A lift carries dies into a washing bath on a fork that hangs from two upright legs. This part joins the tops of the legs to the two upper arms that come from the lift's guides.

Interfaces, from the middle of the part:
- Legs: 50 mm square, 205 mm to each side, ending under the part.
- Arms: 50 mm square, 145 mm to each side, meeting its rear face level with it.

Loads at each leg, with a 100 kg die on the fork: 1,300 N forward and 640 N down. The arms hold against both.

The part stays above the liquid but stands in steam and alkaline drips. Its neighbours are stainless 304 without a coat. 12 are needed a year.

Each leg is 60 mm further out than its arm, so the part works as a short crank between them, bent in two directions at once. The forward pull gives 1,300 x 60 = 78 N m and the weight 640 x 60 = 38 N m. A square tube is equally strong both ways.

I take 50 x 50 x 2 in stainless 304, which gives full-width seats for legs and arms. With a section modulus of 5,700 mm³, the two bendings add to about 21 MPa at a corner.

The tube is sawn square to 460 mm, so its ends are flush with the legs' outer faces. It is TIG welded and passivated with the rest of the carrier. Nothing is drilled: all four neighbours butt against plain walls.

CAD program (OpenSCAD, mm):

```openscad
// Carrier head.

$fn = 96;

CARRIER_TUBE = [50, 50, 2];
CARRIER = CARRIER_TUBE[0];
LEG_Y = 205;

module rounded_rectangle(w, h, r) {
    offset(r = r)
        square([w - 2 * r, h - 2 * r], center = true);
}

// Box section along x about its middle.
module tube(section, length) {
    w = section[0];
    h = section[1];
    wall = section[2];
    rotate([90, 0, 90])
        linear_extrude(height = length, center = true)
            difference() {
                rounded_rectangle(w, h, 2 * wall);
                rounded_rectangle(w - 2 * wall, h - 2 * wall, wall);
            }
}

section = CARRIER_TUBE;
length = 2 * LEG_Y + CARRIER;

tube(section, length);
```
